The vane turns air pressure into torque: up to 10 bar on either face, 8.3 N m, 123° to each side of its middle position, up to two cycles a second. It swings in a chamber 57 mm across and 25 mm wide, with 6 mm outer corners. It sits without play on a 15 mm steel shaft with eight grooves, 2.5 mm wide and 6.65 mm from the axis at their floor; one land, in line with the blade, is cut down to 7.1 mm. A fixed seal wipes the hub at a nominal 21 mm diameter and tolerates up to 0.4 mm more at one end, but no ridge or seam. A soft seal, 4.4 mm wide, will surround the blade's free edges and cover both hub faces. Plan for 4,000 a year, greased, at -10 to 60 °C.

The wiped hub decides how the mould opens. Glass-filled polyamide is moulded along the shaft axis and fed through the bore, with side slides for the ribbed blade, so the wiped part of the hub has neither parting line nor weld line. The draft of 0.5° makes it one cone, 21 mm at one end and 21.4 mm at the other.

At 10 bar the blade's root carries 25 × 18²/2 = 4,050 N mm. A plain 4.4 mm blade would see 77 MPa at each stroke, too much for this plastic in fatigue. Three ribs, 3 mm thick and 10.6 mm wide at the root, bring it to 23 MPa.

The bore is broached parallel and 0.04 mm tight on the grooves. The teeth bear with about 10 MPa, and a flat in the bore matches the cut land.

Round the blade runs a 2.6 mm tongue, 1.8 mm short of the chamber, with four 1.5 mm holes that lock the seal. The hub's end collars leave 0.2 mm to each floor.

The model, in FreeCAD:

```python
"""Vane."""

import FreeCAD as App
import Part
from FreeCAD import Vector
from math import radians, tan

LEAD_IN = 0.3
CHAMBER_D, CHAMBER_CORNER, HUB_D = 57, 6, 21
FLANGE_DEPTH, HOUSING_DEPTH = 10, 15
CHAMBER_W = FLANGE_DEPTH + HOUSING_DEPTH
BEARING_ID = 15
NICKEL = 0.005
JOURNAL_D = BEARING_ID - 0.01 - 2 * NICKEL
SPLINES, SPLINE_W, SPLINE_ROOT, SPLINE_PHASE = 8, 2.5, 6.65, 22.5
MASTER_R, MASTER_W = 7.1, 4  # the land in line with the blade is cut down, so that the vane goes on in one position only
VANE_PLAY = -0.04
SPLINE_BORE = 13.8
BLADE_T, BLADE_INSET, TONGUE_T, TONGUE_INSET, TONGUE_FILLET, ANCHOR_D = 4.4, 5, 2.6, 1.8, 0.6, 1.5
HUB_COLLAR_D, HUB_END_PLAY, DRAFT = 17.6, 0.2, 0.5
HUB_L, HUB_END_Z = CHAMBER_W - 2 * TONGUE_INSET, CHAMBER_W / 2 - HUB_END_PLAY
HUB_FOOT_D = HUB_D + 2 * HUB_L * tan(radians(DRAFT))  # at the -z end; one cone without a seam, which the fixed seal follows
RIB_T, RIB_PITCH, RIB_ROOT_W, RIB_FILLET, RIB_BLEND, BLADE_FILLET = 3, 5.4, 10.6, 0.5, 1.5, 1.5
DIVIDER_PIN_Y = 19
TOL = 1e-4


def spline_bore(play):
    """The vane's splined hole; its master flat lies along +y, toward the blade."""
    base, length = Vector(0, 0, -CHAMBER_W), 2 * CHAMBER_W
    bore = Part.makeCylinder((JOURNAL_D + play) / 2, length, base)
    width = SPLINE_W - play
    land = Part.makeBox(BEARING_ID / 2, width, length, Vector(BEARING_ID / 4, -width / 2, -CHAMBER_W))
    for i in range(SPLINES):
        bore = bore.cut(land.rotated(Vector(0, 0, 0), Vector(0, 0, 1), SPLINE_PHASE + i * 360 / SPLINES))
    bore = bore.cut(Part.makeBox(MASTER_W, MASTER_W, length, Vector(-MASTER_W / 2, MASTER_R + play / 2, -CHAMBER_W)))
    return bore.fuse(Part.makeCylinder(SPLINE_BORE / 2, length, base)).removeSplitter()


def paddle(inset, root, thickness):
    """A plate of the chamber's section from radius root outward, less inset all round."""
    tip, width = CHAMBER_D / 2 - inset, CHAMBER_W - 2 * inset
    plate = Part.makeBox(thickness, tip - root, width, Vector(-thickness / 2, root, -width / 2))
    corners = [e for e in plate.Edges if abs(e.CenterOfMass.x) < TOL and e.CenterOfMass.y > tip - TOL]
    return plate.makeFillet(CHAMBER_CORNER - inset, corners)


def blade(root):
    """A plate with a thinner tongue round it, on which the seal is moulded."""
    plate = paddle(BLADE_INSET, root, BLADE_T).fuse(paddle(TONGUE_INSET, root, TONGUE_T)).removeSplitter()
    edges = [
        e for e in plate.Edges
        if abs(abs(e.CenterOfMass.x) - TONGUE_T / 2) < TOL
        and e.CenterOfMass.y < CHAMBER_D / 2 - BLADE_INSET + TOL
        and abs(e.CenterOfMass.z) < CHAMBER_W / 2 - BLADE_INSET + TOL
    ]
    return plate.makeFillet(TONGUE_FILLET, edges)


def fillet_upright(shape, radius, low, high):
    """Round the edges along z, centred on z = 0, that lie between low and high in y."""
    edges = [e for e in shape.Edges if abs(e.CenterOfMass.z) < TOL and low - TOL < e.CenterOfMass.y < high + TOL]
    return shape.makeFillet(radius, edges)


def ribs(plan):
    """Three ribs across a blade, with rounded roots; plan is the block that bounds them."""
    length, width = CHAMBER_D / 2, CHAMBER_W - 2 * BLADE_INSET
    part = Part.makeBox(BLADE_T, length, width, Vector(-BLADE_T / 2, 0, -width / 2))
    part = part.multiFuse([
        Part.makeBox(CHAMBER_D, length, RIB_T, Vector(-CHAMBER_D / 2, 0, i * RIB_PITCH - RIB_T / 2)) for i in (-1, 0, 1)
    ]).removeSplitter()
    roots = [
        e for e in part.Edges
        if abs(e.CenterOfMass.y - length / 2) < TOL
        and abs(e.CenterOfMass.x) < BLADE_T
        and abs(e.CenterOfMass.z) < RIB_PITCH + RIB_T / 2 + RIB_FILLET
    ]
    return part.makeFillet(RIB_FILLET, roots).common(plan)


ANCHOR_INSET = (BLADE_INSET + TONGUE_INSET) / 2
ANCHORS = [(DIVIDER_PIN_Y, side * (CHAMBER_W / 2 - ANCHOR_INSET)) for side in (1, -1)] + [(CHAMBER_D / 2 - ANCHOR_INSET, side * RIB_PITCH / 2) for side in (1, -1)]


def vane_body():
    """The vane before its bore. The blade points along +y, z = 0 is the middle of the chamber"""
    tip, plate = CHAMBER_D / 2 - BLADE_INSET, blade(HUB_D / 4)

    half = CHAMBER_W / 2 - BLADE_INSET
    root = Part.makeCylinder(HUB_D / 2, 2 * half, Vector(0, 0, -half))
    root = root.fuse(Part.makeBox(BLADE_T, HUB_D / 2 + 2 * BLADE_FILLET, 2 * half, Vector(-BLADE_T / 2, 0, -half))).removeSplitter()
    root = fillet_upright(root, BLADE_FILLET, HUB_COLLAR_D / 2, HUB_D / 2)

    half = RIB_PITCH + RIB_T / 2 + RIB_FILLET
    points = [
        (RIB_ROOT_W / 2, HUB_D / 4), (RIB_ROOT_W / 2, HUB_D / 2), (BLADE_T / 2, tip - 1),
        (-BLADE_T / 2, tip - 1), (-RIB_ROOT_W / 2, HUB_D / 2), (-RIB_ROOT_W / 2, HUB_D / 4),
    ]
    outline = Part.makePolygon([Vector(x, y, -half) for x, y in points + points[:1]])
    plan = Part.Face(outline).extrude(Vector(0, 0, 2 * half))
    plan = plan.fuse(Part.makeCylinder(HUB_D / 2, 2 * half, Vector(0, 0, -half))).removeSplitter()
    plan = fillet_upright(plan, RIB_BLEND, HUB_D / 4, HUB_D / 2)
    gussets = ribs(plan)

    vane = Part.makeCone(HUB_FOOT_D / 2, HUB_D / 2, HUB_L, Vector(0, 0, -HUB_L / 2))
    collar = Part.makeCylinder(HUB_COLLAR_D / 2, 2 * HUB_END_Z, Vector(0, 0, -HUB_END_Z))
    for piece in (root, collar, plate, gussets):
        vane = vane.fuse(piece).removeSplitter()
    for y, z in ANCHORS:
        vane = vane.cut(Part.makeCylinder(ANCHOR_D / 2, 2 * BLADE_T, Vector(-BLADE_T, y, z), Vector(1, 0, 0)))
    return vane


def make_vane():
    vane = vane_body().cut(spline_bore(VANE_PLAY))
    sink_r = BEARING_ID / 2 + LEAD_IN
    depth = sink_r - SPLINE_ROOT
    for side in (1, -1):
        vane = vane.cut(Part.makeCone(sink_r, SPLINE_ROOT, depth, Vector(0, 0, side * HUB_END_Z), Vector(0, 0, -side)))
    return vane.removeSplitter()


result = make_vane()
Part.show(result)
```
